- Holds 0.15 l or more of dust in a robot vacuum. The owner should see how full it is, and will drop it now and then.
- Datum: robot's centre, x rearward, z up from the floor.
- It slides in from the rear between walls 139 mm apart at the floor. The right one leans out to y 70 at its top, z 62. The left one ends at z 44, and two ribs on it, at x 72 and 108, guide the bin at y -68.1. A front wall at x 58.4–61 rises to z 44.6. Floor at z 12.5, deck guides at z 63.7, with a 2 mm lid between.
- Dirty air comes through a way 72 × 13 mm, z 28–41, ringed by a rubber lip, 79 × 20. The lip ends at x 63.4 and seals when bent back 1.4.
- Clean air leaves on the left, through a duct mouth at x 61.5–101.5, z 46.5–60. Its face leans 4°, from y -71.6 to -74.4; the foam on it needs a gap of 1.4 mm.
- A filter tray, 56 × 134 mm, rests at z 47 and lifts out upward.
- The lid hinges on 2 mm pins at x 53.8, z 60.3.
- The water tank starts at x 119.5. Its top, at z 59.3, has screw holes at x 125.4, y ±38.
- 100,000 a year.

Being seen through and dropped points to clear polycarbonate, moulded as an open tub.

The step at z 45 settles most of the shape. Above it the bin is 62 × 140 mm: it passes 0.4 mm over the bay's front wall, runs along the right wall and reaches over the low left one, where its play lies. Below it the walls stand in, and the ledge this leaves inside carries the filter tray. The front then lies at x 62, which bends the rubber lip back by the 1.4 mm it needs. Below the tray there is about 51 × 132 × 32 mm, some 0.2 l.

The inlet is 68 × 13 mm, a little narrower than the air way, so the lip lands on flat wall. On the left a collar leans with the duct's face and stops 1.4 mm short of it.

Two lugs carry the hinge pins, and two ears reach back over the tank for its screws. Walls are 2.5 mm above the step and 2 below, with rounded bottom edges so that dust falls out. Slides form inlet, outlet and hinge holes.

The model, in CadQuery:

```python
"""Dust bin."""

import math
import cadquery as cq

WALL, THIN, DRAFT = 2.5, 2.0, 0.6  # walls above and below the step, draft in degrees
COVE = 1
SMALL_CLEAR = 2.4
GEAR_PIN = 2
DUCT_HALF = 36
DUCT_Z0 = 28
DUCT_Z1 = 41
FAN_DUCT_X0 = 61.5
FAN_DUCT_X1 = 101.5
FAN_DUCT_Y = -71.6
FAN_DUCT_Z0 = 46.5
WEDGE = 4
GASKET_GAP = 1.42
BIN_X0, BIN_X1, BIN_HALF, BIN_Z0, BIN_STEP_Z, BIN_Z1, BIN_STEP = 57, 119, 70, 12.7, 45, 61.3, 2
BIN_FRONT_X = 62  # below its step the bin stands back for the rubber lip
TRAY_Z = BIN_STEP_Z + THIN
OUTLET_X0, OUTLET_X1, OUTLET_Z0, OUTLET_Z1 = 64, 99, 50.6, 58
HINGE_X = 53.8
HINGE_Z = 60.3
HINGE_Y = 57
HINGE_R = 2.6
LUG_W = 6
BIN_SCREWS = [(125.4, 38), (125.4, -38)]


def polar(r, angle, origin=(0, 0)):
    return origin[0] + r * math.cos(math.radians(angle)), origin[1] + r * math.sin(math.radians(angle))


def hull(plane, circles):
    """The outline of a band laid round circles (centre, radius), drawn on a workplane."""
    reach = lambda c, a: c[0][0] * math.cos(math.radians(a)) + c[0][1] * math.sin(math.radians(a)) + c[1]
    outer = [max(circles, key=lambda c: reach(c, a + 0.5)) for a in range(360)]
    ring = [c for c, before in zip(outer, outer[-1:] + outer) if c != before]
    following = ring[1:] + ring[:1]
    sides = [
        math.degrees(math.atan2(b[0][1] - a[0][1], b[0][0] - a[0][0]) - math.acos((a[1] - b[1]) / math.dist(a[0], b[0])))
        for a, b in zip(ring, following)
    ]
    outline = plane.moveTo(*polar(ring[0][1], sides[-1], ring[0][0]))
    for (c, r), (c2, r2), a0, a1 in zip(ring, following, sides[-1:] + sides, sides):
        outline = outline.threePointArc(polar(r, a0 + (a1 - a0) % 360 / 2, c), polar(r, a1, c))
        outline = outline.lineTo(*polar(r2, a1, c2))
    return outline.close()


def facing_down(z):
    """A workplane at height z that extrudes downward; its y runs toward -y."""
    return cq.Workplane(cq.Plane(origin=(0, 0, z), xDir=(1, 0, 0), normal=(0, 0, -1)))


def bin_outline(inset, front=None):
    x0, x1 = front or BIN_X0 + inset, BIN_X1 - inset
    return (
        cq.Sketch()
        .push([((x0 + x1) / 2, 0)])
        .rect(x1 - x0, 2 * (BIN_HALF - inset))
        .reset()
        .vertices()
        .fillet(6.5 - inset)
    )


def slab(outline, z0, z1):
    """An outline at height z0, extruded down to z1; its sides lean in toward z1."""
    return facing_down(z0).placeSketch(outline).extrude(z0 - z1, taper=DRAFT)


def mouth_y(x):
    """The leaning face of the fan duct's mouth."""
    return FAN_DUCT_Y - (x - FAN_DUCT_X0) * math.tan(math.radians(WEDGE))


body = slab(bin_outline(0), BIN_Z1, BIN_STEP_Z).union(
    slab(bin_outline(BIN_STEP, BIN_FRONT_X), BIN_STEP_Z, BIN_Z0)
)
body = body.faces("<Z").edges().fillet(2.5)
body = body.edges(
    cq.selectors.BoxSelector(
        (BIN_FRONT_X - 1, 1 - BIN_HALF, BIN_STEP_Z - 0.5),
        (BIN_X1 - 1, BIN_HALF - 1, BIN_STEP_Z + 0.5),
        boundingbox=True,
    )
).fillet(COVE)  # under the step

lug = hull(
    cq.Workplane("XZ", origin=(0, -HINGE_Y, 0)),
    [((HINGE_X, HINGE_Z), HINGE_R), ((BIN_X0 + 1.2, HINGE_Z - 1.5), 1), ((BIN_X0 + 1.2, HINGE_Z - 4), 1)],
).extrude(LUG_W)
body = body.union(lug).union(lug.mirror("XZ"))

for at in BIN_SCREWS:
    tab = (
        hull(cq.Workplane("XY", origin=(0, 0, BIN_Z1 - THIN)), [(at, 3.6), ((BIN_X1 - 4, at[1]), 7)])
        .moveTo(*at)
        .circle(SMALL_CLEAR / 2)
        .extrude(THIN)
    )
    body = body.union(tab)

ends = (FAN_DUCT_X0 - 0.2, FAN_DUCT_X1 + 0.4)
collar = (
    facing_down(BIN_Z1)
    .polyline([(x, BIN_HALF - 2) for x in ends] + [(x, -(mouth_y(x) + GASKET_GAP - 0.08)) for x in ends[::-1]])
    .close()
    .extrude(BIN_Z1 - (FAN_DUCT_Z0 - 0.3), taper=DRAFT)
)
body = body.union(collar)  # collar of the outlet

tray = slab(bin_outline(WALL), BIN_Z1, TRAY_Z)
tub = (
    slab(bin_outline(BIN_STEP + THIN, BIN_FRONT_X + THIN), TRAY_Z, BIN_Z0 + THIN)
    .faces("<Z")
    .edges()
    .fillet(COVE)
)
body = body.cut(tray).cut(tub)

bin_inlet = (
    cq.Workplane("YZ", origin=(BIN_X0 - 1, 0, (DUCT_Z0 + DUCT_Z1) / 2))
    .rect(2 * (DUCT_HALF - 2), DUCT_Z1 - DUCT_Z0)
    .extrude(BIN_FRONT_X + 3 - (BIN_X0 - 1))
    .edges("|X")
    .fillet(3)
)
bin_outlet = (
    cq.Workplane("XZ", origin=((OUTLET_X0 + OUTLET_X1) / 2, 3.5 - BIN_HALF, (OUTLET_Z0 + OUTLET_Z1) / 2))
    .rect(OUTLET_X1 - OUTLET_X0, OUTLET_Z1 - OUTLET_Z0)
    .extrude(7.5)
    .edges("|Y")
    .fillet(2)
)
hinge_bore = (
    cq.Workplane("XZ", origin=(HINGE_X, 0, HINGE_Z))
    .circle(GEAR_PIN / 2)
    .extrude(HINGE_Y + LUG_W + 1, both=True)
)
body = body.cut(bin_inlet).cut(bin_outlet).cut(hinge_bore)

result = body
```
